We need the first segment of a robot's thumb, with its own drive inside; 200 a year. Datum: the bend axis; y to the back, z to the tip.

- Carrier: arms 16.2 mm apart, 3 mm pin in two bushes, 4 mm outside, 3.6 long.
- Motor: 12 x 33 mm, axis at y -7, face at z 5, pointing down; nose 9 x 3.5 with a flat. From the face down: an M9 x 0.5 ring with an 8.48 mm pilot ends at 7.2, and a thrust bearing, 8 mm across, at 11.7. Then comes an M4 screw.
- Barrel nut: 7 mm across, 16 long, at y -7. It must stop at z -11.5 and -16.2. On each of its ends sits a 1.5 mm thick link that runs up to a pin on the carrier at 8 mm radius.
- Tip: 12.2 mm wide, on a 3 mm pin at y -3, z 46.3.
- Two half covers: one M1.6 screw each side at y -1.8, z 22.
- Tip link: 2 mm thick, in the middle of the width. It starts on a 2.5 mm carrier pin with 4 mm spacers, at 5.5 mm radius behind the bend axis, runs up behind the motor and over its end, and holds the tip at 7 mm radius in front of the tip's pin.

The screw's thrust reaches 240 N, and the pad's load 21 N at z 65.

Motor, bearing and nut share one axis, so they share one piece: 6061 bar, 16 mm wide, milled in four set-ups and anodised.

Above, the motor lies between two side walls, 1.8 mm thick and 12.4 mm apart. The same gap is the fork for the tip. The pad's 21 N bends the walls with about 17 MPa; the 57 N that it puts on the tip link brings this to about 22 MPa, so they need no web.

Below, the bore steps down to a shoulder for the thrust bearing. Its 35 mm² take 240 N at 7 MPa, so the bearing needs no steel seat.

The tail is narrowed to 12.8 mm, which lets the two links pass inside the 16 mm width. Round the bend axis the full width stays, so the bushes stand as far apart as the carrier allows and the thumb does not rock sideways.

The nut runs in a 7 mm slot through the tail, whose round ends are the stops. An M2 set screw on the nose's flat holds the motor and lets it be changed.

CAD program (FreeCAD, mm):

```python
"""Thumb segment."""

import math
import FreeCAD as App
import Part
from FreeCAD import Vector

LEAD_IN = 0.3  # chamfer at the mouths of bores
SLIDE_GAP = 0.05  # a side, between cut metal faces
POCKET_R = 2.1  # inside corners that a 4 mm cutter makes
PIVOT_D = 3
PIN_PRESS = 0.02
PIVOT_SEAT = PIVOT_D - PIN_PRESS
BUSH_D = 4
MOTOR_D = 12
NOSE_D = 9
NOSE_FLAT = 4.1
SET_SCREW_AT = 2
SET_BOSS = 8.4
BEARING_D = 8
BEARING_W = 3.5
RING_START = 3.7
RING_L = 3.5
RING_THREAD_L = 1.8
RING_PITCH = 0.5
RING_END = RING_START + RING_L
RING_TAPPED, RING_BORED = RING_START + RING_THREAD_L + 1.5 * RING_PITCH, RING_END + 0.2
SHOULDER_BORE = 4.4
THUMB_BEARING_AT = RING_END + 1
THUMB_SHOULDER = THUMB_BEARING_AT + BEARING_W
NUT_D = 7
NUT_WALL = 2
BLOCK_FRONT = NUT_D / 2 + NUT_WALL
KNUCKLE_R = 3.3
FORK_R = 2.6
CHEEK_R = 4
ROOT_L = 31.2
THUMB_CLOSED = 4
THUMB_OPEN = -31
THUMB_W, THUMB_GAP, THUMB_BACK, THUMB_FRONT, TAIL_R = 16, 12.4, 1.5, -9, 4.6
THUMB_DRIVE = (-7, 5)
PUSH_ARM = (8, 87)
PUSH_LINK_L = 12
PUSH_LINK_T = 1.5
TAIL_W, PIVOT_LUG = THUMB_W - 2 * PUSH_LINK_T - 4 * SLIDE_GAP, (-3.6, -4.5, 3.2)  # between the side links; the full width round the pivot: front, foot, top
TIP_AT = (-3, 46.3)
THUMB_SCREW_AT = (-1.8, 22)


def polar(radius, angle, centre=(0, 0)):
    """The point at that angle from +Z towards -Y."""
    return centre[0] - radius * math.sin(math.radians(angle)), centre[1] + radius * math.cos(math.radians(angle))


def thumb_nut_height(bend):
    y, z = polar(PUSH_ARM[0], PUSH_ARM[1] + THUMB_CLOSED - bend)
    return z - math.sqrt(PUSH_LINK_L**2 - (y - THUMB_DRIVE[0]) ** 2)


THUMB_NUT_ENDS = [(THUMB_DRIVE[0], thumb_nut_height(a)) for a in (THUMB_OPEN, THUMB_CLOSED)]


def hinged(point, angle=0):
    return App.Placement(Vector(0, *point), App.Rotation(Vector(1, 0, 0), angle))


def across(point, x=0):
    """Turns Z along +X at a point of the side view."""
    return App.Placement(Vector(x, *point), App.Rotation(Vector(0, 1, 0), 90))


def contour(*circles):
    """The face inside a band laid anticlockwise round circles (y, z, radius): radius 0 is a corner, a negative one a hollow."""
    following_circles = circles[1:] + circles[:1]
    runs = []
    for (u0, v0, r0), (u1, v1, r1) in zip(circles, following_circles):
        out = math.atan2(v1 - v0, u1 - u0) - math.acos((r0 - r1) / math.hypot(u1 - u0, v1 - v0))
        start, end = [Vector(0, u + r * math.cos(out), v + r * math.sin(out)) for u, v, r in ((u0, v0, r0), (u1, v1, r1))]
        runs.append((out, start, end))
    edges = []
    for (out, start, end), (next_out, following, _), (u, v, r) in zip(runs, runs[1:] + runs[:1], following_circles):
        edges.append(Part.LineSegment(start, end).toShape())
        if (following - end).Length > 1e-6:
            turn = (next_out - out) % math.copysign(2 * math.pi, r)
            middle = out + turn / 2
            through = Vector(0, u + r * math.cos(middle), v + r * math.sin(middle))
            edges.append(Part.Arc(end, through, following).toShape())
    return Part.Face(Part.Wire(edges))


def slab(face, x, width):
    """A side view's face made solid from x on, along +X."""
    return face.translated(Vector(x, 0, 0)).extrude(Vector(width, 0, 0))


def round_body(*steps):
    """A solid turned about Z through (diameter, z) points."""
    sections = []
    for (d0, z0), (d1, z1) in zip(steps, steps[1:]):
        if z1 == z0:
            continue
        if d0 == d1:
            sections.append(Part.makeCylinder(d0 / 2, z1 - z0, Vector(0, 0, z0)))
        else:
            sections.append(Part.makeCone(d0 / 2, d1 / 2, z1 - z0, Vector(0, 0, z0)))
    return sections[0].multiFuse(sections[1:])


def pin_hole(d, length, lead=LEAD_IN):
    """A through hole with a lead-in at each end, about its middle."""
    return round_body((d + 2 * lead, -length / 2), (d, lead - length / 2), (d, length / 2 - lead), (d + 2 * lead, length / 2))


def drive_bore(nose, ledge, seat, shoulder):
    """The seat of the motor's nose, the thrust ring's thread, the core that pilots the ring, and a screw's bearing seat."""
    core = nose - RING_PITCH
    return round_body((nose + 2 * LEAD_IN, 0), (nose, LEAD_IN), (nose, RING_TAPPED), (core, RING_TAPPED), (core, ledge), (seat, ledge), (seat, shoulder))


def set_screw_seat(drive):
    """The nose's flat under its set screw, Z outward."""
    return drive * App.Placement(Vector(0, NOSE_FLAT, SET_SCREW_AT), App.Rotation(Vector(1, 0, 0), -90))


def set_screw_hole(drive):
    return Part.makeCylinder(2 / 2, SET_BOSS).transformed(set_screw_seat(drive).toMatrix())  # M2


BEND_DRIVE = hinged(THUMB_DRIVE, 180)  # in the thumb


def nut_slot(ends):
    return contour(*[(*end, NUT_D / 2) for end in ends])


def push_link_room():
    """Where the thumb's tail is narrower: all that lies below and in front of the pivot's lug."""
    front, foot, top = PIVOT_LUG
    return contour((-ROOT_L, -ROOT_L, 0), (ROOT_L, -ROOT_L, 0), (ROOT_L, foot, 0), (front + 2, foot + 2, -2), (front - POCKET_R, top - POCKET_R, POCKET_R), (-ROOT_L, top, 0))


y, face = THUMB_DRIVE
outline = contour((*THUMB_NUT_ENDS[0], TAIL_R), (3.5, -7, -4), (0, 0, KNUCKLE_R - 0.2), (THUMB_BACK + 4, 6.5, -4), (THUMB_BACK - 2, TIP_AT[1] - 4, 2), (*TIP_AT, CHEEK_R),
                  (THUMB_FRONT + 2, TIP_AT[1] - 8, 2), (THUMB_FRONT - 4, face + 7, -4), (y - SET_BOSS, face, 0), (y - SET_BOSS, face - 2 * SET_SCREW_AT, 0),
                  (y - BLOCK_FRONT - 4, -4.5, -4), (*THUMB_NUT_ENDS[1], BLOCK_FRONT))
segment = slab(outline, -THUMB_W / 2, THUMB_W)
segment = segment.cut(slab(nut_slot(THUMB_NUT_ENDS), -THUMB_W, 2 * THUMB_W))

for x in (TAIL_W / 2, -THUMB_W / 2):
    segment = segment.cut(slab(push_link_room(), x, (THUMB_W - TAIL_W) / 2))

# the motor lies between two side walls
gap = Part.makeBox(THUMB_GAP, 2 * THUMB_W, 2 * TIP_AT[1], Vector(-THUMB_GAP / 2, -THUMB_W, face))
gap = gap.makeFillet(FORK_R, [e for e in gap.Edges if e.BoundBox.YLength > THUMB_W and abs(e.Length - 2 * THUMB_W) < 1e-6])
segment = segment.cut(gap)

for bore in (
    Part.makeCylinder(MOTOR_D / 2 + 0.1, MOTOR_D, Vector(0, 0, -MOTOR_D)),
    drive_bore(NOSE_D, RING_BORED, BEARING_D, THUMB_SHOULDER),
    Part.makeCylinder(SHOULDER_BORE / 2, 2 * ROOT_L, Vector(0, 0, -ROOT_L)),
):
    segment = segment.cut(bore.transformed(BEND_DRIVE.toMatrix()))
segment = segment.cut(set_screw_hole(BEND_DRIVE))

for point, d in (((0, 0), BUSH_D), (TIP_AT, PIVOT_SEAT)):
    segment = segment.cut(pin_hole(d, THUMB_W).transformed(across(point).toMatrix()))
screw_hole = Part.makeCylinder(1.6 / 2, 2 * THUMB_W, Vector(0, 0, -THUMB_W))  # M1.6
segment = segment.cut(screw_hole.transformed(across(THUMB_SCREW_AT).toMatrix()))

result = segment.removeSplitter()
Part.show(result)
```
